Design the piece that joins a robot's upper arm tube to its shoulder housing. The housing's end face is the datum. Its port has a 138 mm bore and twelve radial countersunk M5 screws 6.5 mm inside the face; outside, the seam measures 151 mm. The aluminium tube begins 28 mm from the face on the same axis. It is 107.95 mm across, bored to 102.95 mm for 31 mm, with a 4 mm cross hole in one wall, 15 mm from its end, that sets the angle: it lies midway between two of the housing's screws, 15° from each. A bundle of wires 6 mm thick passes through. In a crash the joint bends the arm with 390 N m. The arm is seen from all sides and works in a dusty hall. 150 are needed yearly.

The piece must step from 151 to 108 mm, stay hollow and carry 390 N m of bending. It is round throughout, so it is turned from thick-walled 6061 tube, which saves boring out a solid bar, and anodised.

On the housing side a 137.88 mm spigot goes 13 mm into the port. Its 8.4 mm wall takes the M5 threads. The most loaded screw sees 4 × 390 / (12 × 0.138) = 940 N.

On the tube side a plug of 102.83 mm is bonded in over 30 mm, with a 0.06 mm gap for adhesive. Bending stresses the bond by only about 1.6 MPa. A 4 mm pin through the tube's hole sets the angle while the adhesive cures.

The plug's wall is 4 mm, where the bending gives 13 MPa. Between the two diameters the outside tapers within the 28 mm available, and the bore tapers too, which saves mass and leaves no step for the wires.

The part in CadQuery (millimetres):

```python
"""Shoulder fitting."""

import cadquery as cq

BAND_T = 1.5
DOWEL_PRESS = 0.02

# A spigot in a lip, held by radial countersunk screws under a rubber band.
seam_d, spigot, lip, screw, count = 151, 138, 13, 5, 12
seam_plug = spigot - 0.12
seam_cup = spigot - 3 * screw - 2

UPPER_TUBE_D = 107.95
TUBE_LAP = 30
LAP_WALL = 2.5
TUBE_PIN = 4
SHOULDER_FLARE = 28

tube_d = UPPER_TUBE_D
flare = SHOULDER_FLARE

plug, cup = tube_d / 2 - LAP_WALL - 0.06, seam_cup / 2
bore, drop = min(plug - 4, cup), (seam_d - tube_d) / 2
top = flare + TUBE_LAP

outside = [
    (seam_d / 2, 0.25 * flare),
    (seam_d / 2 - 0.25 * drop, 0.5 * flare),
    (tube_d / 2 + 0.2 * drop, 0.8 * flare),
]
inside = [(bore, 0.35 * flare), (cup, -1)]

# (radius, z) corners, chamfers included
profile = [
    (cup, -lip + 0.5),
    (cup + 0.5, -lip),
    (seam_plug / 2 - 0.6, -lip),
    (seam_plug / 2, -lip + 0.6),
    (seam_plug / 2, 0),
    (seam_d / 2, 0),
    *outside,
    (tube_d / 2, flare),
    (plug, flare),
    (plug, top - 1),
    (plug - 1, top),
    (bore + 0.5, top),
    (bore, top - 0.5),
    *inside,
]
fitting = cq.Workplane("XZ").polyline(profile).close().revolve(360, (0, 0), (0, 1))

# The seam's screws, radially through the lip
screw_hole = (
    cq.Workplane("YZ", origin=(spigot / 2, 0, -lip / 2))
    .circle(screw / 2)
    .extrude(-((spigot - seam_cup) / 2 + 2))
)
for k in range(count):
    angle = (k + 0.5) * 360 / count
    fitting = fitting.cut(screw_hole.rotate((0, 0, 0), (0, 0, 1), angle))

# The link tube's pin, through one wall
pin_hole = (
    cq.Workplane("YZ", origin=(tube_d / 2, 0, flare + TUBE_LAP / 2))
    .circle((TUBE_PIN - DOWEL_PRESS) / 2)
    .extrude(-tube_d / 2)
)

result = fitting.cut(pin_hole)
```
